- Guides the front end of a rubber track on a washing robot, and turns freely on a fixed axle.
- Belt: 95 mm wide, HTD 14M teeth, with a central guide rib 10 mm wide and 5.8 high. The wheel has 42 teeth.
- Axle: 17 mm, carrying two sealed ball bearings 17 × 35 × 10 with snap rings on their outer rings.
- Room along the axle: 138 mm between the frame's faces, with the belt in the middle.
- Load: 320 N in each belt strand, so 640 N on the axle; up to 68 rpm.
- Wet and gritty, on a machine that is short of mass.
- 400 a year. Another 400 driven wheels need the same teeth and width.

With 800 wheels of one tooth form a year, an extrusion pays. The section in 6063 brings rim, six 2.5 mm spokes and hub. Slices 85 mm wide are turned and bored, the teeth are milled to size, and the wheel is anodised.

An idler passes no drive torque, so its teeth need little width. They stand in four 6 mm rows, at the faces and beside the guide groove, and the rim is turned down between them. The groove is 12 mm wide and 6.3 deep, which leaves the belt's rib 1 mm on each side.

The hub is cut back to 46 mm wide. Its bore runs straight through at 34.975 mm, a press fit for both bearings. At 70 C the aluminium has outgrown their rings by 0.023 mm, which can use up the fit, so they are set with retaining compound. Their snap rings stop on the hub's faces, so no inner shoulder is needed. The hub keeps 5.5 mm of wall round them.

The part in CadQuery (millimetres):

```python
"""Idler wheel."""

import math
import cadquery as cq

EDGE = 0.5
TRACK_TOOTH = (14, 1.4, 6, 4.55)  # HTD 14M: pitch, land inside the pitch line, height, radius
WHEEL_TEETH = 42
GROOVE_W = 12
GROOVE_DEEP = 6.3
WHEEL_R = WHEEL_TEETH * TRACK_TOOTH[0] / (2 * math.pi)
WHEEL_W, WHEEL_RIM_D, WHEEL_DISH_D, HUB_W, HUB_D = 85, 167, 168, 46, 46
WHEEL_GAP = (4.7, 6.2, 1.6)
SPOKES, SPOKE_T, WINDOW_R = 6, 2.5, 6
TOOTH_ROW = 6  # a wheel's teeth stand in four rows of this width: at its faces and beside the guide groove
WHEEL_RELIEF = (GROOVE_W / 2 + TOOTH_ROW, WHEEL_W / 2 - TOOTH_ROW)
B6003 = (17, 35, 10)  # bore, outside, width
SEAT = {B6003: 34.975}  # N7 bores; in aluminium at 70 C the press fit can be lost, so retaining compound holds the rings


def polar(r, angle):
    return (r * math.cos(angle), r * math.sin(angle))


def grooved_disc(pitch_r, teeth, groove):
    """Round grooves for the track's teeth, with one on +y."""
    r, (gap, deep, tip) = pitch_r - TRACK_TOOTH[1], groove
    step = 2 * math.pi / teeth
    centre_r, tip_r = r - deep + gap, r - tip
    # angle from a groove's middle to the centres of its rounded tips
    a = math.acos((centre_r**2 + tip_r**2 - (gap + tip) ** 2) / (2 * centre_r * tip_r))

    def flank(angle, side):
        """Where a groove meets its rounded tip."""
        (cx, cy), (tx, ty) = polar(centre_r, angle), polar(tip_r, angle + side * a)
        k = gap / (gap + tip)
        return (cx + k * (tx - cx), cy + k * (ty - cy))

    outline = cq.Workplane("XY").moveTo(*polar(r, math.pi / 2 - step + a))
    for i in range(teeth):
        angle = math.pi / 2 + i * step
        outline = (
            outline.threePointArc(polar(r, angle - step / 2), polar(r, angle - a))
            .tangentArcPoint(flank(angle, -1), relative=False)
            .threePointArc(polar(r - deep, angle), flank(angle, 1))
            .tangentArcPoint(polar(r, angle + a), relative=False)
        )
    return outline.close()


def ring(outer_r, inner_r, z0, z1):
    return cq.Workplane("XY", origin=(0, 0, z0)).circle(outer_r).circle(inner_r).extrude(z1 - z0)


def guide_groove(r, z0=-GROOVE_W / 2, z1=GROOVE_W / 2):
    return ring(r, r - TRACK_TOOTH[1] - GROOVE_DEEP, z0, z1)


def bored(d, width):
    """A bore through the middle with a lead-in at each end."""
    r, z = d / 2, width / 2
    return (
        cq.Workplane("XZ")
        .polyline([(0, -z), (r + EDGE, -z), (r, EDGE - z), (r, z - EDGE), (r + EDGE, z), (0, z)])
        .close()
        .revolve(360, (0, 0), (0, 1))
    )


bore = SEAT[B6003]

spokes = (
    cq.Workplane("XY")
    .polarArray((WHEEL_RIM_D + HUB_D) / 4, 0, 360, SPOKES)
    .rect(WHEEL_RIM_D / 2, SPOKE_T)
    .extrude(WHEEL_W / 2, both=True)
)
windows = (
    ring(WHEEL_RIM_D / 2, HUB_D / 2, -WHEEL_W / 2, WHEEL_W / 2)
    .cut(spokes)
    .edges("|Z")
    .fillet(WINDOW_R)
)
dish = cq.Workplane("XY", origin=(0, 0, HUB_W / 2)).circle(WHEEL_DISH_D / 2).extrude((WHEEL_W - HUB_W) / 2)
relief = guide_groove(WHEEL_R, *WHEEL_RELIEF)

result = (
    grooved_disc(WHEEL_R, WHEEL_TEETH, WHEEL_GAP)
    .extrude(WHEEL_W / 2, both=True)
    .cut(windows)
    .cut(dish)
    .cut(dish.mirror("XY"))
    .cut(relief)
    .cut(relief.mirror("XY"))
    .cut(guide_groove(WHEEL_R))
    .cut(bored(bore, HUB_W))
)
```
